- Carries one rotor's drive on a toy quadcopter; 400,000 a year.
- Datum: rotor axis at the arm's axis; X toward the body, Z up, mm.
- Motor: 8.5 x 20, upright at X 9.8, top at Z 3. Two 0.8 leads with a plug already on run from its lower end to the body.
- Rotor shaft: two bushes 4.5 x 2.5, outer ends at Z 4 and −9.
- Gear: 17.2 across, Z 4.6 to 6.8 and up to 0.4 higher in its end float, driven by a 3.9 pinion on the motor.
- Landing cap: meets the arm at Z −14; 1.4 screws at Y ±7.8 beside the motor.
- Ring: two bosses, 3.4 at Z 6 and tapering to 3.26 at their ends at Z 2, radius 12.5, at 120° and 240°, screwed from below; from each a 2.2 spoke runs outward, narrowing downward by 7° a side; a collar over X 57.5 to 68.5, hooking under faces at Z −2.8.
- Body: 8.52 socket from X 68.7, split at Z 0 and screwed together round the arm, with a gutter below it, 3.67 wide at the socket's bore and narrowing to 3.58 at its floor at Z −6.2, for the leads and their channel; vertical peg at X 76, 2.8, stepping to 2.2 in the lower wall.
- Loads: 19 N up on the cap; 17 N from the ring.

A landing bends the arm most at the socket's mouth: 19 N × 58.9 mm = 1,120 N mm. A round tube 8.6 mm outside and about 7 mm inside sees 31 MPa there. PA6 should take that and spring back, but the peak at the socket's edge is to be tested. Toward the motor the tube tapers to 6.5 mm, as the moment falls.

It is injection moulded. One slide cores the tube from its root, and two more form the windows in the motor's sleeve and the tops of the screw ears.

The leads already have a plug on, so they can't be threaded. They are laid into an open channel, 2.2 mm wide at the sleeve's lower end and about 1.9 mm under the arm, down the sleeve and along the arm's underside, where pairs of ribs pinch them.

Motor and bushes press into crush ribs that are 0.09 mm tight. The motor is gripped only over its top 2.8 mm; the cap centres the other end. Low walls guard the gears, and slotted cups take the ring's bosses.

The model, in FreeCAD:

```python
"""Arm. The origin is on the rotor's axis, 24 mm under the arm's axis: a Z here is the brief's Z plus 24."""

import math
import FreeCAD as App
import Part
from FreeCAD import Vector

DRAFT = 1  # degrees
LEAD_IN = 0.3  # chamfer at the mouth of a seat
SMALL_CLEAR, SMALL_PILOT, SMALL_BOSS = 1.6, 1.1, 3.4  # for 1.4 thread-forming screws
SMALL_PILOT_DEPTH = 3.8
CRUSH, CRUSH_RIB_D = 0.09, 0.8  # six ribs in a seat make it so much smaller than what is pressed in
MODULE = 0.4
PINION_TEETH, GEAR_TEETH = 7, 42
MOTOR_X = MODULE * (PINION_TEETH + GEAR_TEETH) / 2
MOTOR_D = 8.5
ARM_Z = 24  # height of the arm's axis, and of the seam between the body's two halves
ARM_TIP_D, ARM_D, ARM_END = 6.5, 8.6, 84  # the root reaches the body's wall
ARM_BORES = (4.9, 6.75, 7.25)  # near the motor, at the ring's collar and at the root
PEG_X, PEG_DS, PEG_GRIP = 76, (2.8, 2.2), 0.08  # a stepped peg of the body is tight in both walls of the tube
TRAY_Z, TRAY_TOP, TRAY_D = 27, 27.8, 20
GUARD_TOP, GUARD_WALL, PINION_GUARD_D, PINION_HOLE = 30.8, 0.8, 8.4, 5
SLEEVE_Z, SLEEVE_D = 10, 10.8
MOTOR_SEAT_Z = 24.2  # above this the sleeve grips the can; the landing cap centres its lower end
WINDOW_W, WINDOW_Z = 3.6, (16, 24)
EAR_Y, EAR_D, EAR_TOP = 7.8, 4.4, 14.6
DUCT_X, DUCT_W, DUCT_WALL = 16, 2.2, 0.7  # the leads climb an open channel from the landing cap to the tube
KEEL_W, KEEL_Z, KEEL_END = 3.5, 17.9, 73  # the channel runs on under the tube
NIP_XS, NIP_GAP = (24, 40, 56, 71), 1.5  # pairs of ribs pinch the leads in it
TOWER_D, TOWER_BORE, TOWER_Z = 6.4, 3.4, 15.2
LUG_R, LUG_D, LUG_TOP = 12.5, 5, 30
LUG_Z, LUG_SEAT, LUG_PLAY, LUG_RIB = 25.2, 26, 0.1, (1.1, 4.5)  # each lug is a slotted cup for a spoke's boss, with a rib to the tower
SPOKE_ANGLES = (120, 240)
BUSH_D, BUSH_L, BUSH_PROUD = 4.5, 2.5, 0.2
SPOKE_W = 2.2
SPOKE_DRAFT = 7
COLLAR_X = 57.5
COLLAR_END = 68.5
LEDGE_Z = ARM_Z - 2.8


def tan(degrees):
    return math.tan(math.radians(degrees))


def pillar(d, z0, z1, draft=DRAFT, at=(0, 0)):
    """A boss or a hole parallel to Z: d across at z0, narrowing toward z1."""
    height = abs(z1 - z0)
    base, way = Vector(at[0], at[1], z0), Vector(0, 0, 1 if z1 > z0 else -1)
    if draft:
        return Part.makeCone(d / 2, d / 2 - height * tan(draft), height, base, way)
    return Part.makeCylinder(d / 2, height, base, way)


def block(xs, ys, zs):
    return Part.makeBox(*(max(v) - min(v) for v in (xs, ys, zs)), Vector(min(xs), min(ys), min(zs)))


def both(half):
    return -half, half


def about_z(shape, angle):
    return shape.rotated(Vector(0, 0, 0), Vector(0, 0, 1), angle)


def oblong(xs, ys, z, radius=0):
    """A rectangle between two x and two y, with round corners if a radius is given."""
    x0, x1, y0, y1 = min(xs), max(xs), min(ys), max(ys)
    if not radius:
        return Part.makePolygon([Vector(x, y, z) for x, y in ((x0, y0), (x1, y0), (x1, y1), (x0, y1), (x0, y0))])
    corners = (
        (x1 - radius, y1 - radius, 0),
        (x0 + radius, y1 - radius, 90),
        (x0 + radius, y0 + radius, 180),
        (x1 - radius, y0 + radius, 270),
    )
    arcs = []
    for x, y, start in corners:
        angles = [math.radians(start + turn) for turn in (0, 45, 90)]
        arcs.append(Part.Arc(*[Vector(x + radius * math.cos(a), y + radius * math.sin(a), z) for a in angles]))
    edges = []
    for arc, following in zip(arcs, arcs[1:] + arcs[:1]):
        edges += [arc.toShape(), Part.makeLine(arc.EndPoint, following.StartPoint)]
    return Part.Wire(edges)


def drafted(xs, ys, z0, z1, draft=DRAFT, radius=0):
    """An oblong at z0, drawn out to z1 and narrowing toward it."""
    inset = abs(z1 - z0) * tan(draft)
    end = oblong(
        (min(xs) + inset, max(xs) - inset),
        (min(ys) + inset, max(ys) - inset),
        z1,
        radius - inset if radius else 0,
    )
    return Part.makeLoft([oblong(xs, ys, z0, radius), end], True, True)


def turned(points):
    """A profile of x and radius, revolved about the arm's axis."""
    profile = Part.makePolygon([Vector(x, r, ARM_Z) for x, r in points + points[:1]])
    return Part.Face(profile).revolve(Vector(0, 0, ARM_Z), Vector(1, 0, 0), 360)


def ribbed_seat(d, z0, z1, at=(0, 0)):
    """A seat for a round part d across, with crush ribs."""
    seat = pillar(d, z0, z1, 0, at)
    r = (d - CRUSH + CRUSH_RIB_D) / 2
    for i in range(6):
        a = math.radians(30 + 60 * i)
        seat = seat.cut(pillar(CRUSH_RIB_D, z0, z1, 0, (at[0] + r * math.cos(a), at[1] + r * math.sin(a))))
    return seat


LUGS = [(LUG_R * math.cos(math.radians(a)), LUG_R * math.sin(math.radians(a))) for a in SPOKE_ANGLES]
EARS = [(MOTOR_X, y) for y in both(EAR_Y)]
MOTOR = (MOTOR_X, 0)


def arm_bore():
    """The hollow of the arm."""
    stations = (DUCT_X - 0.6, COLLAR_X, ARM_END)
    return turned([(stations[0], 0), (ARM_END, 0)] + [(x, d / 2) for x, d in zip(stations, ARM_BORES)][::-1])


def motor_bore():
    """The motor's seat, and the taper that leads into it."""
    seat = ribbed_seat(MOTOR_D, MOTOR_SEAT_Z, TRAY_Z, MOTOR)
    mouth_d = MOTOR_D + 2 * (MOTOR_SEAT_Z - SLEEVE_Z) * tan(DRAFT)
    return seat.fuse(pillar(mouth_d, SLEEVE_Z, MOTOR_SEAT_Z, at=MOTOR))


def tray_lug():
    """The part of the tray's floor that carries a lug on +X."""
    half = (LUG_D - 0.4) / 2
    a, b = Vector(0, -half, TRAY_Z), Vector(LUG_R, -half, TRAY_Z)
    c, d = Vector(LUG_R, half, TRAY_Z), Vector(0, half, TRAY_Z)
    outline = Part.Wire([
        Part.makeLine(a, b),
        Part.Arc(b, Vector(LUG_R + half, 0, TRAY_Z), c).toShape(),
        Part.makeLine(c, d),
        Part.makeLine(d, a),
    ])
    return Part.Face(outline).extrude(Vector(0, 0, TRAY_TOP - TRAY_Z))


def arm_tube():
    tube_x = MOTOR_X + 3
    return turned([
        (tube_x, 0),
        (ARM_END, 0),
        (ARM_END, ARM_D / 2 - 0.15),
        (ARM_END - 0.4, ARM_D / 2),
        (COLLAR_X, ARM_D / 2),
        (tube_x, ARM_TIP_D / 2),
    ])


def lead_channel():
    """Open up the sleeve's side and along the tube's underside, so that the leads are laid in with their plug on."""
    channel = drafted((MOTOR_X, KEEL_END + 1), both(DUCT_W / 2), SLEEVE_Z, ARM_Z - 2)
    channel = channel.cut(arm_tube())
    for x in NIP_XS:
        for y in both((NIP_GAP + CRUSH_RIB_D) / 2):
            channel = channel.cut(pillar(CRUSH_RIB_D, KEEL_Z, ARM_Z, 0, (x, y)))
    return channel


def lug_room():
    """The cup in a lug on +X, and the slot by which the spoke leaves it."""
    cup = pillar(SMALL_BOSS + LUG_PLAY, LUG_TOP, LUG_SEAT, at=(LUG_R, 0))
    slot = drafted((LUG_R, LUG_R + LUG_D / 2 + 1), both(SPOKE_W / 2 + LUG_PLAY), LUG_TOP, LUG_SEAT, SPOKE_DRAFT)
    return cup.fuse(slot)


solids = [block((COLLAR_X, COLLAR_END), both(ARM_D / 2 - 0.02), (LEDGE_Z, ARM_Z))]
# motor sleeve, its two screw ears, and the duct and keel for the leads
solids += [
    pillar(SLEEVE_D, ARM_Z, SLEEVE_Z, at=MOTOR),
    pillar(SLEEVE_D, ARM_Z, TRAY_Z, 0, MOTOR),
    pillar(SLEEVE_D, TRAY_Z, TRAY_TOP, 20, MOTOR),
]
ear_xs = (MOTOR_X - EAR_D / 2, MOTOR_X + EAR_D / 2)
solids.append(drafted(ear_xs, both(EAR_Y + EAR_D / 2), EAR_TOP, SLEEVE_Z, radius=EAR_D / 2 - 0.1))
grow = DUCT_WALL + 0.25
half = DUCT_W / 2 + grow
solids.append(drafted((MOTOR_X, DUCT_X + half), both(half), ARM_Z, SLEEVE_Z, radius=grow - 0.4))
solids.append(drafted((DUCT_X, KEEL_END), both(KEEL_W / 2), ARM_Z - 2, KEEL_Z))
# bearing tower, tied to the sleeve by a web
solids.append(pillar(TOWER_D, TRAY_Z, TOWER_Z))
solids.append(drafted((0, MOTOR_X), both(0.6), TRAY_Z, TOWER_Z + 1))
# gear tray and the guard round wheel and pinion
solids.append(pillar(TRAY_D, TRAY_Z, TRAY_TOP, 0))
solids += [about_z(tray_lug(), angle) for angle in SPOKE_ANGLES]
guards = ((0, TRAY_D), (MOTOR_X, PINION_GUARD_D))
for x, d in guards:
    solids.append(pillar(d, TRAY_TOP, GUARD_TOP, at=(x, 0)))
for lug in LUGS:
    solids.append(pillar(LUG_D + 0.1, TRAY_Z, LUG_TOP, at=lug))
    solids.append(pillar(LUG_D + 0.1, TRAY_Z, LUG_Z, at=lug))
for angle in SPOKE_ANGLES:
    rib = drafted((0, LUG_R - SMALL_BOSS / 2), both(LUG_RIB[0] / 2), TRAY_Z, TRAY_Z - LUG_RIB[1])
    solids.append(about_z(rib, angle))

arm = arm_tube()
for solid in solids:
    arm = arm.fuse(solid)
arm = arm.removeSplitter()

hollows = [about_z(lug_room(), angle) for angle in SPOKE_ANGLES]
for x, d in guards:
    hollows.append(pillar(d - 2 * GUARD_WALL, GUARD_TOP, TRAY_TOP, at=(x, 0)))
# motor seat, with a window on each side
hollows.append(motor_bore())
hollows.append(pillar(PINION_HOLE, TRAY_Z, TRAY_TOP, 0, MOTOR))
hollows.append(block((MOTOR_X - WINDOW_W / 2, MOTOR_X + WINDOW_W / 2), both(SLEEVE_D), WINDOW_Z))
hollows.append(lead_channel())
hollows.append(arm_bore())
# bush seats
hollows.append(pillar(TOWER_BORE, TOWER_Z, TRAY_TOP))
for mouth, way in ((TOWER_Z, 1), (TRAY_TOP, -1)):
    hollows.append(ribbed_seat(BUSH_D, mouth, mouth + way * (BUSH_L - BUSH_PROUD)))
    hollows.append(pillar(BUSH_D + 2 * LEAD_IN, mouth, mouth + way * (LEAD_IN + CRUSH), 45))
for ear in EARS:
    hollows.append(pillar(SMALL_PILOT, SLEEVE_Z, SLEEVE_Z + SMALL_PILOT_DEPTH, 0, ear))
for lug in LUGS:
    hollows.append(pillar(SMALL_CLEAR, LUG_Z, LUG_SEAT, 0, lug))
# the body's peg passes through here, against turning and pulling out
for d, way in zip(PEG_DS, (1, -1)):
    hollows.append(pillar(d - PEG_GRIP, ARM_Z, ARM_Z + way * ARM_D, 0, (PEG_X, 0)))

for hollow in hollows:
    arm = arm.cut(hollow)

result = arm
Part.show(result)
```
